- Looks like a camera under a toy drone's nose, and aims an infrared emitter forward.
- Datum: the belly's flat underside, z 0 and down negative; x 0 the centre line; y from the rotors' centre, nose toward −y.
- Two 1.4 mm screws pass up at (±9.1, −30.4) into the body. Their 6 mm length allows 1 mm of material under the heads.
- Emitter: a 3 mm LED (2.9 to 3.1), 3.6 mm long ahead of a sleeve 4.2 mm across and 3.8 mm long. Its axis points along −y at z −5. Its leads rise through a 4.5 mm hole at (0, −32.2).
- A receiver above the belly must get no direct light from it.
- Room: x ±14, y −46 to −26, and well clear of the ground at z −25.
- Load: knocks from furniture corners; the aircraft's rings and feet meet flat walls and floors first.
- 100,000 a year.

The emitter's light may leave only forward, so the part is opaque: black ABS, injection moulded with 1 mm walls.

A plate 23.4 x 14.6 mm carries the screws, and a 16 mm dome hangs from it to 9.4 mm below the belly. In the dome's front a 7.6 mm recess surrounds a 5.6 mm barrel, which reads as a lens. The dome's bottom is rounded by 4 mm, which leaves the barrel whole. A 6 mm rounding would cut into the barrel and leave under 0.2 mm below the bore at its face, too thin to mould cleanly or to take a knock.

The barrel's pupil is the emitter's bore, 3.2 mm wide, with three crush ribs on a 2.8 mm circle that grip LEDs from 2.9 mm up. A 3.1 mm LED would fill the inner end of a 3.1 mm bore and leave the crushed ribs no room; in this one it has 0.05 mm all round. The LED is pressed in from behind until its sleeve stops it, with its tip 0.4 mm inside the barrel's face.

The pod is open at the top, so the core draws straight out. One slide from the front forms recess, barrel and bore.

The part in build123d (millimetres):

```python
"""Chin pod. Here z counts from the ground under the feet: the belly's underside, z 0 in the brief, lies at z 25.2."""

from functools import cache
from math import copysign, radians, tan
from build123d import *

WALL = 0.8
DRAFT = 1
KEEL_BOTTOM = 25.2
RIB_GRIP = 0.1
CHIN_Y, CHIN_R, CHIN_BOTTOM, CHIN_WALL = -36.3, 8, 15.8, 1
CHIN_BASE, CHIN_BASE_Y, CHIN_BASE_ROUND = (23.4, 14.6, 3.6), -35, 1.4
CHIN_SCREW, CHIN_SEAT = (9.1, -30.4), 24.2
LENS_D, LENS_Z, BARREL_D = 7.6, 20.2, 5.6
LENS_FACE, LENS_FLOOR = -43.2, -41.6
EMITTER_D = 3
EMITTER_TUBE, EMITTER_BORE, EMITTER_RIB = 4, 3.2, (0.3, 2.2)  # the black tube that it looks through: length, bore, width and length of its crush ribs
NOSE_EMITTER = (0, LENS_FACE + EMITTER_TUBE, LENS_Z)
SMALL_CLEAR = 1.7
SMALL_HEAD = 3.1


def profile(corners, plane=Plane.XY):
    """A closed sketch through corners (u, v); a third number rounds that corner."""
    with BuildSketch() as sketch:
        Polygon(*[c[:2] for c in corners], align=None)
        for u, v, radius in (c for c in corners if len(c) == 3):
            fillet(sketch.vertices().sort_by_distance((u, v, 0))[0], radius)
    return plane * sketch.face()


def mirrored(half):
    """A whole outline from its right half."""
    return [*half, *[(-c[0], *c[1:]) for c in reversed(half) if c[0]]]


def inset(corners, by):
    """An anticlockwise outline moved inward."""
    moved = []
    for before, here, after in zip([corners[-1], *corners], corners, [*corners[1:], corners[0]]):
        a, b = (Vector(p[1] - q[1], q[0] - p[0]).normalized() for p, q in ((before, here), (here, after)))
        shift = (a + b) * (by / (1 + a.dot(b)))
        moved.append((here[0] + shift.X, here[1] + shift.Y, *[radius - by * copysign(1, a.cross(b).Z) for radius in here[2:]]))
    return moved


def oblong(width, length, radius=0, x=0, y=0):
    return [(x + i * width / 2, y + j * length / 2, *[radius] * bool(radius)) for i, j in ((1, -1), (1, 1), (-1, 1), (-1, -1))]


def turned(corners, arc=360):
    """A section (r, z) revolved about Z."""
    return Solid.revolve(profile(corners, Plane.XZ), arc, Axis.Z)


def prism(corners, axis, start, end):
    """A section drawn across "x" (y, z), "y" (x, z) or "z" (x, y), extruded from start to end."""
    plane, way = {"x": (Plane.YZ, Vector(1, 0, 0)), "y": (Plane.XZ, Vector(0, 1, 0)), "z": (Plane.XY, Vector(0, 0, 1))}[axis]
    return Solid.extrude(Pos(way * start) * profile(corners, plane), way * (end - start))


def tapered(corners, start, end, draft=DRAFT):
    """An anticlockwise plan extruded along Z, narrowing from start to end."""
    narrow = inset(corners, abs(end - start) * tan(radians(draft)))
    return Solid.make_loft([profile(c, Plane.XY.offset(z)).outer_wire() for c, z in ((corners, start), (narrow, end))], ruled=True)


def peg(diameter, start, end, x=0, y=0, draft=DRAFT):
    """A round boss or core pin along Z, narrowing from start to end."""
    tip = diameter / 2 - abs(end - start) * tan(radians(draft))
    return Pos(x, y) * turned([(0, start), (diameter / 2, start), (tip, end), (0, end)])


def both_sides(*solids):
    return [*solids, *[s.mirror(Plane.YZ) for s in solids]]


NOSE_EMITTER_PLACE = Location(NOSE_EMITTER, (90, 0, 0))


def emitter_bore(length=EMITTER_TUBE + 1):
    """The tube that an emitter is pressed into from behind; it widens toward its mouth. Three crush ribs grip the LED."""
    (wide, long), root, face = EMITTER_RIB, EMITTER_BORE / 2 + 0.1, EMITTER_D / 2 - RIB_GRIP
    with BuildPart() as bore:
        add(peg(EMITTER_BORE, -0.3, length, draft=-0.55))
        with PolarLocations(0, 3, start_angle=90):
            add(prism([(root, -0.4), (root, long + 0.8), (face + 0.02, long), (face, -0.4)], "y", -wide / 2, wide / 2), mode=Mode.SUBTRACT)
    return bore.solid()


def emitter_tube(place, top):
    """A black block round an emitter's bore, drafted from top to its round far side."""
    (x, y, z), radius = place.position, EMITTER_D / 2 + WALL + 0.1
    way, ahead = copysign(1, top - z), copysign(EMITTER_TUBE, y)
    section = [(x + u, v, *r) for u, v, *r in mirrored([(radius + 0.1, top), (radius, z - way * radius, radius - 0.1)])]
    spare = abs(top - z) * tan(radians(DRAFT))
    return prism(section, "y", y - 2 * ahead, y + 2 * ahead) & tapered(oblong(4 * radius, EMITTER_TUBE + 2 * spare, x=x, y=y + ahead / 2), top, z - way * 2 * radius)


def chin_dome(wall=0):
    radius, bottom = CHIN_R - wall, CHIN_BOTTOM + wall
    # The bottom's 4 mm rounding passes below the lens barrel
    return Pos(0, CHIN_Y) * turned([(0, bottom), (radius - 0.2, bottom, 4 - wall), (radius, KEEL_BOTTOM + wall), (0, KEEL_BOTTOM + wall)])


def chin_base(wall=0):
    wide, long, deep = CHIN_BASE
    with BuildPart() as plate:
        add(tapered(inset(oblong(wide, long, 2.2, y=CHIN_BASE_Y), wall), KEEL_BOTTOM + wall / 9, KEEL_BOTTOM - deep + wall, 8))
        fillet(plate.edges().group_by(Axis.Z)[0], CHIN_BASE_ROUND - wall)
    return plate.solid()


@cache
def chin_room():
    with BuildPart() as room:
        add([chin_dome(CHIN_WALL), chin_base(CHIN_WALL)])
        add(prism([(-50, CHIN_BOTTOM), (LENS_FLOOR + CHIN_WALL + 0.2, CHIN_BOTTOM), (LENS_FLOOR + CHIN_WALL, KEEL_BOTTOM + 2), (-50, KEEL_BOTTOM + 2)], "x", -15, 15), mode=Mode.SUBTRACT)
        add(both_sides(peg(SMALL_HEAD + 2 * CHIN_WALL + 0.4, KEEL_BOTTOM - CHIN_BASE[2], KEEL_BOTTOM + 1, *CHIN_SCREW)), mode=Mode.SUBTRACT)
        add(emitter_tube(NOSE_EMITTER_PLACE, CHIN_BOTTOM), mode=Mode.SUBTRACT)
    return room.solids().sort_by(SortBy.VOLUME)[-1]


def lens_relief():
    """The ring round the lens barrel, as a cutter along the nose."""
    out = -CHIN_Y + CHIN_R + 1
    section = [(0, out), (LENS_D / 2 + 0.1, out), (LENS_D / 2, -LENS_FLOOR), (BARREL_D / 2, -LENS_FLOOR), (BARREL_D / 2 - 0.05, -LENS_FACE, 0.4), (0, -LENS_FACE)]
    return Location((0, 0, LENS_Z), (90, 0, 0)) * turned(section)


@cache
def make_chin_pod():
    screw = turned([(0, CHIN_BOTTOM + 5), (SMALL_HEAD / 2 + 0.05, CHIN_BOTTOM + 5), (SMALL_HEAD / 2, CHIN_SEAT), (SMALL_CLEAR / 2, CHIN_SEAT), (SMALL_CLEAR / 2, KEEL_BOTTOM + 1), (0, KEEL_BOTTOM + 1)])
    with BuildPart() as chin:
        add([chin_base(), chin_dome()])
        add([chin_room(), lens_relief()], mode=Mode.SUBTRACT)
        add(NOSE_EMITTER_PLACE * emitter_bore(), mode=Mode.SUBTRACT)  # the pupil
        add(both_sides(Pos(*CHIN_SCREW) * screw), mode=Mode.SUBTRACT)
    return chin.part


result = make_chin_pod()
```
